Design the upper case of a small servo, which hangs the servo in its panel and holds the top of its gear train. Take the seam below it as height zero and the gear pin's axis as x = 0. A 7 x 2 mm bush at x = 5.8, from 7.3 to 9.3, takes 176 N sideways and any pull on the 4.9 mm spline that stands above it. The 1.2 mm pin ends at 9.0. The 9.1 mm output wheel turns from 1.8 to 5.0; its lug, 1.6 mm wide and 4.7 mm in reach, sweeps up to 7.1 and must stop 100 degrees either side of +x under 0.59 N m. The pin's top gear ends at 5.05 and needs 0.2 mm of end play. Four 1.2 mm screws at x = ±10.3, y = ±4.35 reach 4.6 up. The case below measures 23.2 x 11.3 mm at the seam, centred on x = 0; its lips, 0.4 mm thick and 0.6 mm high, run along 17 mm of each side, 10.5 mm apart outside, and 5.4 mm of each end, 22.4 mm apart outside. The panel has a 24 x 12 mm opening and 2 mm holes at 27.8 mm pitch; the horn turns above 11.1. Dust must stay out. Yearly need: 50,000.

The horn's side load enters at the bush and leaves at the panel, so turret and ears are one moulding in glass-filled nylon. The ears are 1.8 mm thick, with a 0.3 mm blend at the root.

The core forms the whole inside in one pull: gear room, bush seat, pin socket and stops. The bush is pressed in by 0.03 mm under a 0.7 mm roof, which takes the pull. The lug runs in a 4.8 mm radius room whose two ends are the stops. Each gives about 2.2 mm² of contact, or 66 MPa at 0.59 N m.

The pin's socket stands in a lobe beside the turret. An arc-shaped pocket round it leaves walls of about 0.8 to 1.3 mm in place of a solid lump that would sink. The 1.0 mm pilot holes let the screws cut their own thread. Rebates along the seam take the lips of the case below, to locate it and slow dust.

The model, in build123d:

```python
"""Top case. z = 0 is the servo's base, so the seam, the brief's height zero, is at z = 16; x = 0 is the gear pin's axis."""

import functools
import math
from build123d import *

LENGTH, WIDTH, CORNER = 23.4, 11.5, 1.0
DRAFT = 0.55
LOWER_SEAM, UPPER_SEAM, SHOULDER, FLAT_TOP = 5.5, 16.0, 21.8, 22.3
RIM_STEP, EDGE_R, FINE_EDGE_R, EAR_BLEND = 0.5, 0.2, 0.15, 0.3
EAR_SPAN, EAR_T, EAR_PITCH, EAR_HOLE, EAR_SLOT = 32.2, 1.8, 27.8, 2.0, 1.3
TURRET_SHOULDER, TURRET_TOP, TURRET_R, LOBE_X, LOBE_R, WAIST_R = 25.0, 26.0, 5.8, 0.3, 3.7, 1.5
PANEL_X, PANEL_L, PANEL_W, PANEL_DEPTH, DIMPLE_D = -7.2, 5.8, 8.1, 0.25, 1.2
OUTPUT_X = 5.8
CENTRES = 5.8
PIN_X = OUTPUT_X - CENTRES
SWING, OVERTRAVEL = 90, 10  # the commanded travel each way from neutral, and how far beyond it the stops stand
STOP_ANGLE = SWING + OVERTRAVEL
WALL, INSIDE_R, LIP_T, LIP_H, LIP_PLAY = 0.8, 0.25, 0.4, 0.6, 0.05
SIDE_LIP, SHORT_LIP, END_LIP = 17.0, 11.0, 5.4
SCREW_X, SCREW_Y, BOSS_R = 10.3, 4.35, 1.35
PILOT_D = 1.0
PILOT_TOP = 21.2
CEILING = FLAT_TOP - PANEL_DEPTH - WALL
GEAR_ROOM_R, CORING_R, SOCKET_R = 4.8, 2.4, 1.35
SEATING_PLAY = 0.1
OUTPUT_HOLE = 5.25
MOTOR_L = 12.0
DECK = WALL + SEATING_PLAY + MOTOR_L
PIN_D, PIN_L, PIN_Z, PIN_PRESS = 1.2, 12.0, DECK + SEATING_PLAY, 0.01
BUSH_D = 7.0
BUSH_W = 2.0
BUSH_Z = 23.3
BUSH_PRESS = 0.03
STOP_W = 1.6
CORNERS = [(sx, sy) for sx in (-1, 1) for sy in (-1, 1)]
SCREWS = [(sx * SCREW_X, sy * SCREW_Y) for sx, sy in CORNERS]


def lean(height, angle=DRAFT):
    return height * math.tan(math.radians(angle))


SEAM_INSET = lean(UPPER_SEAM - LOWER_SEAM)


def level(z):
    return Plane.XY.offset(z)


def edges_at(builder, z):
    return builder.edges().filter_by_position(Axis.Z, z - 0.001, z + 0.001)


def drafted(sketch, wide_z, narrow_z, angle=DRAFT):
    """The sketch at wide_z, extruded up or down to narrow_z with draft."""
    way = math.copysign(1, narrow_z - wide_z)
    with BuildPart(mode=Mode.PRIVATE) as prisms:
        for face in (level(wide_z) * sketch).faces():
            with BuildPart() as prism:
                extrude(face, abs(narrow_z - wide_z), dir=(0, 0, way))
                draft([side for side in prism.faces() if abs(side.normal_at().Z) < 0.5], Plane((0, 0, wide_z), z_dir=(0, 0, way)), angle)
    return prisms.part


def discs(d, *centres):
    with BuildSketch(mode=Mode.PRIVATE) as sketch:
        with Locations(*centres):
            Circle(d / 2)
    return sketch.sketch


def pads(length, width, *centres, r=0.0):
    with BuildSketch(mode=Mode.PRIVATE) as sketch:
        with Locations(*centres):
            RectangleRounded(length, width, r) if r else Rectangle(length, width)
    return sketch.sketch


def plan(inset=0.0):
    """The case's outline."""
    return pads(LENGTH - 2 * inset, WIDTH - 2 * inset, (0, 0), r=max(CORNER - inset, 0.4))


def corner_blocks(r):
    """Four blocks that fill the corners, each rounded to r about its screw."""
    size = 5.0
    return pads(size, size, *[(sx * (SCREW_X - r + size / 2), sy * (SCREW_Y - r + size / 2)) for sx, sy in CORNERS], r=r)


def room(inset, mouth, floor, angle=DRAFT):
    """The room inside the walls and between the screw bosses, drafted from its mouth to its floor."""
    with BuildPart(mode=Mode.PRIVATE) as space:
        add(drafted(pads(LENGTH - 2 * inset, WIDTH - 2 * inset, (0, 0)), mouth, floor, angle))
        add(drafted(corner_blocks(BOSS_R + lean(abs(floor - mouth), angle)), floor, mouth, angle), mode=Mode.SUBTRACT)
        upright = [edge for edge in space.edges() if edge.bounding_box().size.Z > 0.1]
        in_corners = [edge for edge in upright if abs(edge.center().X) > SCREW_X + 0.1 or abs(edge.center().Y) > SCREW_Y + 0.1]
        fillet([*in_corners, *edges_at(space, floor)], INSIDE_R)
    return space.part


def turret_plan(inset=0.0):
    """Turret and lobe, blended at the waist."""
    big, small, apart = TURRET_R + WAIST_R, LOBE_R + WAIST_R, OUTPUT_X - LOBE_X
    along = (apart**2 + small**2 - big**2) / (2 * apart)
    waist, turret, lobe = Vector(LOBE_X + along, math.sqrt(small**2 - along**2)), Vector(OUTPUT_X, 0), Vector(LOBE_X, 0)
    a = turret + (waist - turret).normalized() * (TURRET_R - inset)
    b = lobe + (waist - lobe).normalized() * (LOBE_R - inset)
    with BuildSketch(mode=Mode.PRIVATE) as sketch:
        with BuildLine():
            ThreePointArc((a.X, -a.Y), (OUTPUT_X + TURRET_R - inset, 0), a)
            RadiusArc(a, b, WAIST_R + inset)
            ThreePointArc(b, (LOBE_X - LOBE_R + inset, 0), (b.X, -b.Y))
            RadiusArc((b.X, -b.Y), (a.X, -a.Y), WAIST_R + inset)
        make_face()
    return sketch.sketch


def lips(z, inset, play=0.0):
    """The half lap of a seam: lips along the sides and ends, or with play the rebates that take them. This part has the upper seam only."""
    length, width = (size - 2 * (inset + WALL - LIP_T - play) for size in (LENGTH, WIDTH))
    side, end = (SIDE_LIP, length) if z == UPPER_SEAM else (SHORT_LIP, length / 2)
    outlines = pads(side + 6 * play, width, ((SIDE_LIP - side) / 2, 0)), pads(end, END_LIP + 6 * play, ((end - length) / 2, 0))
    return [drafted(sketch, z, z + LIP_H + 3 * play, 5) for sketch in outlines]


def polar(r, angle):
    return r * math.cos(angle), r * math.sin(angle)


def turned(profile):
    """The solid that a closed profile of (diameter, z) gives about z."""
    with BuildPart(mode=Mode.PRIVATE) as solid:
        with BuildSketch(Plane.XZ):
            Polygon(*[(d / 2, z) for d, z in profile], align=None)
        revolve(axis=Axis.Z)
    return solid.part


@functools.cache
def top_case_skin():
    """The top case as one solid: body with its stepped rim, ears, turret and label panel."""
    ear_top = UPPER_SEAM + EAR_T
    with BuildPart(mode=Mode.PRIVATE) as turret:
        add(drafted(turret_plan(), SHOULDER - 1, TURRET_SHOULDER))
        fillet(edges_at(turret, TURRET_SHOULDER), EDGE_R)
        add(drafted(plan(SEAM_INSET), UPPER_SEAM, TURRET_TOP), mode=Mode.INTERSECT)
        add(drafted(turret_plan(RIM_STEP), TURRET_SHOULDER - EDGE_R, TURRET_TOP, 2))
        fillet(edges_at(turret, TURRET_TOP), 1.5 * EDGE_R)
    with BuildPart(mode=Mode.PRIVATE) as body:
        add(drafted(plan(SEAM_INSET), UPPER_SEAM, SHOULDER))
        fillet(edges_at(body, SHOULDER), EDGE_R)
        add(drafted(plan(SEAM_INSET + RIM_STEP), SHOULDER, FLAT_TOP, 5))
        fillet(edges_at(body, FLAT_TOP), EDGE_R)
        add(drafted(pads(PANEL_L, PANEL_W, (PANEL_X, 0), r=0.8), FLAT_TOP, FLAT_TOP - PANEL_DEPTH, 15), mode=Mode.SUBTRACT)
        fillet(body.faces().sort_by(Axis.Z)[-1].inner_wires()[0].edges(), FINE_EDGE_R)
        add(drafted(discs(DIMPLE_D, (PANEL_X, 0)), FLAT_TOP - PANEL_DEPTH, FLAT_TOP - PANEL_DEPTH - 0.15, 30), mode=Mode.SUBTRACT)
    with BuildPart(mode=Mode.PRIVATE) as blend:  # at the ears' roots; it runs out at the body's corners
        add(body.part)
        extrude(level(UPPER_SEAM) * pads(EAR_SPAN, 2 * WIDTH, (0, 0)), EAR_T)
        fillet([edge for edge in edges_at(blend, ear_top) if edge.length < LENGTH and abs(edge.center().X) < EAR_PITCH / 2], EAR_BLEND)
        add(drafted(pads(EAR_SPAN, WIDTH - 2 * (SEAM_INSET + EDGE_R), (0, 0)), ear_top, ear_top + EAR_BLEND, 30), mode=Mode.INTERSECT)
    with BuildPart(mode=Mode.PRIVATE) as skin:
        add(drafted(pads(EAR_SPAN, WIDTH - 2 * SEAM_INSET, (0, 0), r=CORNER), UPPER_SEAM, ear_top))
        with BuildSketch(level(UPPER_SEAM)):
            with GridLocations(EAR_PITCH, 0, 2, 1):
                Circle(EAR_HOLE / 2)
            with GridLocations(EAR_SPAN, 0, 2, 1):
                Rectangle(EAR_SPAN - EAR_PITCH, EAR_SLOT)
        extrude(amount=EAR_T, mode=Mode.SUBTRACT)
        fillet(skin.edges().filter_by(lambda e: abs(e.center().X) > EAR_SPAN / 2 - 0.1 and abs(e.center().Y) < EAR_SLOT and e.length > EAR_T - 0.1), EDGE_R)
        fillet(edges_at(skin, ear_top), FINE_EDGE_R)
        add([body.part, turret.part, blend.part])
    return skin.part


def blind_hole(d, mouth, floor):
    """A cored hole with a lead-in at its mouth."""
    lead = math.copysign(0.3, floor - mouth)
    return turned([(0, mouth), (d + 0.3, mouth), (d, mouth + lead), (d, floor), (0, floor)])


seat_d, seat_top = BUSH_D - BUSH_PRESS, BUSH_Z + BUSH_W
with BuildSketch() as sweep:  # the stop lug's way; its two ends are the stops
    with Locations((OUTPUT_X, 0)):
        Circle(GEAR_ROOM_R)
    beyond = [(OUTPUT_X - STOP_W / 2 / math.sin(math.radians(STOP_ANGLE)), 0)]
    beyond += [Vector(beyond[0]) + Vector(polar(2 * GEAR_ROOM_R, math.radians(angle))) for angle in (STOP_ANGLE, 180, -STOP_ANGLE)]
    Polygon(*beyond, align=None, mode=Mode.SUBTRACT)
with BuildSketch() as coring:  # round the pin's socket in the lobe
    SlotArc(CenterArc((PIN_X, 0), (CORING_R + SOCKET_R) / 2, 80, 200, mode=Mode.PRIVATE), CORING_R - SOCKET_R)
with BuildPart() as case:
    add(top_case_skin())
    # Gear room and seam rebates
    add(room(SEAM_INSET + WALL, UPPER_SEAM, CEILING), mode=Mode.SUBTRACT)
    add(lips(UPPER_SEAM, SEAM_INSET, LIP_PLAY), mode=Mode.SUBTRACT)
    add(drafted(sweep.sketch, CEILING - INSIDE_R, BUSH_Z), mode=Mode.SUBTRACT)
    add(drafted(coring.sketch, CEILING, TURRET_SHOULDER - EDGE_R), mode=Mode.SUBTRACT)
    # Seat of the upper bush with its lead-in, under the output's hole
    with Locations((OUTPUT_X, 0)):
        add(turned([(0, CEILING), (BUSH_D + 0.1, CEILING), (BUSH_D + 0.05, BUSH_Z - 0.1), (seat_d, BUSH_Z + 0.2), (seat_d, seat_top),
                    (OUTPUT_HOLE, seat_top), (OUTPUT_HOLE, TURRET_TOP), (0, TURRET_TOP)]), mode=Mode.SUBTRACT)
    # Gear pin's socket and the screws' pilot holes
    with Locations((PIN_X, 0)):
        add(blind_hole(PIN_D - PIN_PRESS, CEILING, PIN_Z + PIN_L), mode=Mode.SUBTRACT)
    with Locations(*SCREWS):
        add(blind_hole(PILOT_D, UPPER_SEAM, PILOT_TOP), mode=Mode.SUBTRACT)

result = case.part
```
